- Joins a mower's floating body to a spring that bends when the body hits something. The joint must be pushed together by hand from above and turn freely.
- Spring below: ⌀14.4 outside, ⌀10 inside, 2.2 mm wire; its top is the datum, z = 0.
- Ball above: ⌀12, centre at z = 9, on a ⌀7 neck. The neck widens from 6.4 mm above the centre to a ⌀15 pad at 7.6 mm.
- The spring's end tilts up to 24.6° any way while the ball stays upright.
- The joint should hold when the body is lifted: up to 70 N.
- Rain, frost and sun-warmed air.
- Four in each mower; 80,000 a year.

A ball that snaps in needs a lip that gives, so I mould the part in TPU. The same softness lets the core's ball be pulled out of the finished part, but only once the lip has room to open. The outside narrows toward the mouth, so its steel leaves on the core's side: that plate must draw back 12 mm first, and the core after it. The mould needs no slides, but it does need this separately moving core.

The cup is a ⌀12.2 sphere, cut off 2.85 mm above its centre. There the mouth is about ⌀10.8, so the lip grips the ball by 0.6 mm all round. A higher lip would grip more, but the neck would strike it. As drawn, the neck has about 27° before it touches, against the 24.6° needed.

Below, a ⌀10.3 spigot 6 mm long is pushed into the spring. The steel coils hardly stretch; the soft spigot is squeezed by most of the 0.3 mm and holds by friction. A ⌀17.2 shoulder rests on the spring's whole end. A small hole through the middle lets water out of the cup. The ball rests on the hole's rim and would shut it, so two crossed grooves, 1 mm wide, lead the water past the ball. They are 0.5 mm deep at the hole and fade out just below the height of the ball's centre, where the ball has about 0.1 mm of room all round. At an even depth, the ridges that form them would make the core 13.2 mm across, and the lip would have to stretch over that; this way the core is no wider than its 12.2 mm ball. Whether the lip holds 70 N can't be read off the sizes, nor whether the spigot does once time and warmth have slackened its grip, so both are to be tested.

The model, in CadQuery:

```python
"""Mount socket. z = 0 on the bump spring; the hood's ball snaps in past its lip."""

import cadquery as cq

MOUNT_HEIGHT = 72
PLUNGER_TOP = 23
BUMP_SPRING = 30
MOUNT_BALL = 12
BALL_DROP = 10
SPIGOT, SPIGOT_R = 6, 5.15  # length and radius; 0.3 thicker than the bump spring's bore, which squeezes it
SOCKET_UP = MOUNT_HEIGHT - BALL_DROP - PLUNGER_TOP - BUMP_SPRING
GROOVE_WIDE, GROOVE_DEEP = 1, 0.5  # crossed grooves that lead water past the ball to the hole


def section(profile):
    """Half a section about the z axis, from (radius, z) points."""
    return cq.Workplane("XZ").polyline(profile).close()


r = MOUNT_BALL / 2 + 0.1
ball = cq.Workplane("XY").sphere(r)
grooves = (  # cut by the cup's own sphere, lowered, so that they are nowhere wider than the cup and the core can be pulled out
    cq.Workplane("XY")
    .box(3 * r, GROOVE_WIDE, 3 * r)
    .box(GROOVE_WIDE, 3 * r, 3 * r)
    .intersect(ball)
    .translate((0, 0, SOCKET_UP - GROOVE_DEEP))
)
socket = (
    section([(1.6, -SPIGOT), (4.4, -SPIGOT), (SPIGOT_R, 1 - SPIGOT), (SPIGOT_R, 0), (8.6, 0), (8.6, 1.5), (8.1, SOCKET_UP + 2.85), (5.3, SOCKET_UP + 2.85), (1.5, 4)])
    .revolve(360, (0, 0, 0), (0, 1, 0))
    .cut(ball.translate((0, 0, SOCKET_UP)))
    .cut(grooves)
)

result = socket
```
